We need the middle housing of a naturally cooled servo motor, 1,500 a year. It holds the stator core, passes on its torque of 4.4 N m and sheds about 70 W, to the air and through the front shield to a 250 mm mounting plate.

Measure z rearward from its front face, x and y from the axis seen from the rear. The core is 52.1 ±0.04 across and lies from z 6.5 to 59; it warms by 75 K. The front shield enters with a spigot 50.99 h6, the brake housing at z 67.5 with one of 51.99 h6; both are 4.5 long with a 1 mm O-ring and centre the rotor. Four M3 tie screws run through at (±25.8, ±13). A 2 mm dowel at (8, -27.3) clocks each joint.

The outside stays within 60 mm square. Along each corner, 31.5 mm from the axis at 45°, a 4 mm hex key must reach the flange screws. The shield's corner recesses have walls 16.5 and a 45° floor 26.8 from the axis. Protection is IP65.

The section is the same all along, so it is a 6063-T6 extrusion, sawn, then bored and faced.

A key's corner comes in to 31.5 - 2.3 = 29.2 mm from the axis. The recesses have walls at 19.5 and a 3.5 mm radius, which puts their floor at 29.0. The side ribs left between them carry the tie holes, with 1.2 mm of metal to the core's bore.

That bore is 52 JS6, so the core is 0.05 to 0.15 mm tight. Heating the housing by 160 K opens it by 52 × 23.4e-6 × 160 = 0.19 mm, and it drops over the core. In service 75 K takes back 0.04, so the joint also gets a film of epoxy for the loosest pairs.

In front the bore steps down to 51 JS6 for the shield's spigot, and this shoulder at z 6.5 stops the core. Both mouths have a 1.1 mm long lead-in for the O-rings. The ribs are bevelled at 45° down to the shield's narrower neck.

CAD program (build123d, mm):

```python
"""Stator housing."""

import math
from build123d import *

FRAME = 60
SHIELD_L = 21
STATOR_HOUSING_L = 67.5
STATOR_HOUSING_Y = SHIELD_L
RECESS_WALL, RECESS_R, RIB_R = 19.5, 3.5, 1  # a 4 mm key to ISO 2936 stands square on each flange screw
NECK_WALL, NECK_FLOOR, NECK_R = 16.5, 26.8, 4  # wall and 45 degree floor, from the axis
RIB_BEVEL = 3.5
LEAD_IN = 0.4
BORE_D = 51
STATOR_D = 52
O_LEAD_IN = 1.1
DOWEL_D = 2
DOWEL_HOLE = 4
DOWEL_AT = (8, -27.3)
DOWEL_CLEAR = 2.1  # the spigot centres, and the dowel only clocks
M3_CLEAR = 3.4
DRILL_POINT = 118
TIE_X = 25.8
TIE_Y = 13
STACK_Y = 27.5


def polar(radius, angle):
    return radius * math.cos(math.radians(angle)), radius * math.sin(math.radians(angle))


def four(x, y):
    return [(x, y), (-x, y), (-x, -y), (x, -y)]


def turned(point, angle):
    """A corner (x, y, radius) turned about the axis."""
    c, s = polar(1, angle)
    return (point[0] * c - point[1] * s, point[0] * s + point[1] * c, *point[2:])


TIES = four(TIE_X, TIE_Y)


def all_round(corners):
    return [turned(p, 90 * k) for k in range(4) for p in corners]


def recess_corners(radius=RECESS_R):
    """One corner recess from face to face, anticlockwise about the axis."""
    return [(FRAME / 2, RECESS_WALL, RIB_R), (RECESS_WALL, RECESS_WALL, radius), (RECESS_WALL, FRAME / 2, RIB_R)]


def neck_recess_corners(outset=0, reach=FRAME / 2):
    """One of the neck's deeper recesses; outset makes it shallower all round."""
    wall = NECK_WALL + outset
    knee = (NECK_FLOOR + outset) * math.sqrt(2) - wall
    return [(reach, wall), (knee, wall, NECK_R - outset), (wall, knee, NECK_R - outset), (wall, reach)]


def ribbed_corners():
    """The square with four corner recesses."""
    return all_round(recess_corners())


def bore_outline(diameter, mouth, floor, lead_in=LEAD_IN):
    """From the chamfered mouth to the floor; lead_in is the chamfer's length."""
    r = diameter / 2
    return [(r + LEAD_IN, mouth), (r, mouth + math.copysign(lead_in, floor - mouth)), (r, floor)]


STACK_STOP = STACK_Y - STATOR_HOUSING_Y
STATOR_SEAT = bore_outline(STATOR_D, STATOR_HOUSING_L, STACK_STOP, O_LEAD_IN)


def outline(corners, plane=Plane.XY):
    """A polygon whose corners (x, y) or (x, y, radius) are sharp or rounded."""
    clockwise = sum(a[0] * b[1] - b[0] * a[1] for a, b in zip(corners, [*corners[1:], corners[0]])) < 0
    with BuildSketch(plane) as sketch:
        Polygon(*[p[:2] for p in (corners[::-1] if clockwise else corners)], align=None)
        for radius in sorted({p[2] for p in corners if len(p) > 2}):
            spots = [p[:2] for p in corners if p[2:] == (radius,)]
            fillet([v for v in sketch.vertices() if any(math.dist((v.X, v.Y), s) < 1e-4 for s in spots)], radius)
    return sketch.sketch


def half_section(points, to_axis=True):
    """Half of a turned section from (radius, z), closed along the axis."""
    return outline([(0, points[0][1]), *points, (0, points[-1][1])] if to_axis else points, Plane.XZ)


def point_length(diameter):
    return diameter / 2 / math.tan(math.radians(DRILL_POINT / 2))


def drill(plane, spots, diameter, depth, pointed=True):
    """Holes sunk from a plane, against its normal."""
    with Locations(plane), Locations(*spots):
        Cylinder(diameter / 2, depth, align=(Align.CENTER, Align.CENTER, Align.MAX), mode=Mode.SUBTRACT)
        if pointed:
            with Locations((0, 0, -depth)):
                Cone(0, diameter / 2, point_length(diameter), align=(Align.CENTER, Align.CENTER, Align.MAX), mode=Mode.SUBTRACT)


def rear_face(z):
    return Plane.XY.offset(z)


def front_face(z):
    """Seen from the front: x is reversed."""
    return Plane(origin=(0, 0, z), x_dir=(-1, 0, 0), z_dir=(0, 0, -1))


FRONT_DOWEL = (-DOWEL_AT[0], DOWEL_AT[1])


def hollow(points):
    revolve(half_section(points), Axis.Z, mode=Mode.SUBTRACT)


with BuildPart() as housing:
    extrude(outline(ribbed_corners()), STATOR_HOUSING_L)
    # the ribs are bevelled down to the shield's neck
    for k in range(4):
        mouth = [turned(p, 90 * k) for p in (*neck_recess_corners(reach=FRAME), (FRAME, FRAME))]
        extrude(outline(mouth), RIB_BEVEL, taper=45, mode=Mode.SUBTRACT)
    hollow(bore_outline(BORE_D, 0, STACK_STOP, O_LEAD_IN))
    hollow(STATOR_SEAT)
    drill(rear_face(STATOR_HOUSING_L), TIES, M3_CLEAR, STATOR_HOUSING_L, pointed=False)
    drill(rear_face(STATOR_HOUSING_L), [DOWEL_AT], DOWEL_D, DOWEL_HOLE)
    drill(front_face(0), [FRONT_DOWEL], DOWEL_CLEAR, DOWEL_HOLE)

result = housing.part
```
